- Links a pipette's thumb knob to the spindle that drives the piston, and sets the dose as it turns.
- Datum: screw axis, Z 0 at the spindle's upper end.
- Spindle: acetal, 8 mm outside, bore 4.44 mm, 8.4 mm deep; it must turn with the screw for good.
- Dose nut: M6 x 0.75, 13 mm long. Its lower face is at Z 2.5 at the highest volume and must be able to run up to Z 15. Something on the screw must stop it at Z 2.
- Stop washer, 1.2 mm thick, with its underside at Z 28, and the knob above it: both have a hexagon hole 4.5 mm across flats. The knob's floor ends at Z 36.
- Above that comes an M4 lock nut, 5.5 mm high.
- The thumb presses at Z 64.4 with 40 N, and up to 10 N sideways.
- 100,000 a year.

The sideways push decides the material. At the root of the M4 thread's lowest turn, 3.14 mm across, it gives 10 x 28.9 / 3.04 mm³ = 95 MPa if the clamped knob gives no help. Acetal would yield below that, at about 65 MPa; stainless steel, which yields at 200 MPa or more, has twice what it needs.

At this volume I cold-head the blank, turn the short relief below the M6 thread, and roll the threads and the knurl. The piece is 50 mm long.

From below it has a knurled end, 8 mm long, pressed into the spindle. It is drawn plain at 4.5 mm; the rolled knurl stands 0.1 mm a side over that, 4.7 mm across, and so bites 0.13 mm a side into the acetal. Next is a 6.6 mm shoulder, 2 mm high, that rests on the spindle and stops the nut. After a 1.5 mm relief the M6 thread runs up to Z 28, as far as the nut goes.

The hexagon is 4.4 mm across flats. Its corners, at 5.08 mm, stay inside the M6 outline, so the thread's end remains as a seat for the washer. The M4 stud ends at Z 42, past the lock nut.

CAD program (CadQuery, mm):

```python
"""Volume screw. From below: knurled end, shoulder at z = 0, metering thread, hexagon for washer and knob, stud."""

import math

import cadquery as cq

VOLUME_MAX = 1000
VOLUME_A_TURN = 50
SCREW_D, PITCH, BLOW_OUT = 6, 0.75, 2  # M6 x 0.75
OVERRUN = 0.5  # past each end of the range; over half a turn, so the threads may start at any angle
STROKE = VOLUME_MAX / VOLUME_A_TURN * PITCH
STOP_Z = 87
STOP_T = 2
KNURL_D = 4.5
KNURL_L = 8
SHOULDER_D = 6.6
SHOULDER_H = 2
RELIEF_D = 5
RELIEF_L = 1.5
STUD_D, STUD_PITCH, STUD_L, STUD_NECK_D, DRIVE_AF, DRIVE_L = 4, 0.7, 14, 3.5, 4.4, 6.8  # M4 over a hexagon
NUT_H = 5
EDGE_BREAK = 0.3
CUP_FLOOR = 1.5
NUT_Z = STOP_Z - NUT_H
CUP_Z = STOP_Z + STOP_T + BLOW_OUT
WASHER_Z = CUP_Z + CUP_FLOOR + STROKE
SCREW_Z = NUT_Z - OVERRUN - SHOULDER_H


top, relief = WASHER_Z - SCREW_Z, SHOULDER_H + RELIEF_L
stud = top + DRIVE_L + STUD_PITCH
screw = (
    cq.Workplane("XZ")
    .polyline([(0, -KNURL_L), (KNURL_D / 2, -KNURL_L), (KNURL_D / 2, 0), (SHOULDER_D / 2, 0), (SHOULDER_D / 2, SHOULDER_H),
               (RELIEF_D / 2, SHOULDER_H), (RELIEF_D / 2, relief), (SCREW_D / 2, relief), (SCREW_D / 2, top),
               (STUD_NECK_D / 2, top), (STUD_NECK_D / 2, stud), (STUD_D / 2, stud), (STUD_D / 2, top + STUD_L), (0, top + STUD_L)])
    .close()
    .revolve(360, (0, 0, 0), (0, 1, 0))
    .faces("<Z or >Z")
    .edges("%CIRCLE")
    .chamfer(EDGE_BREAK)
)
drive = cq.Workplane("XY").workplane(offset=top).polygon(6, DRIVE_AF / math.cos(math.pi / 6)).extrude(DRIVE_L)

result = screw.union(drive)
```
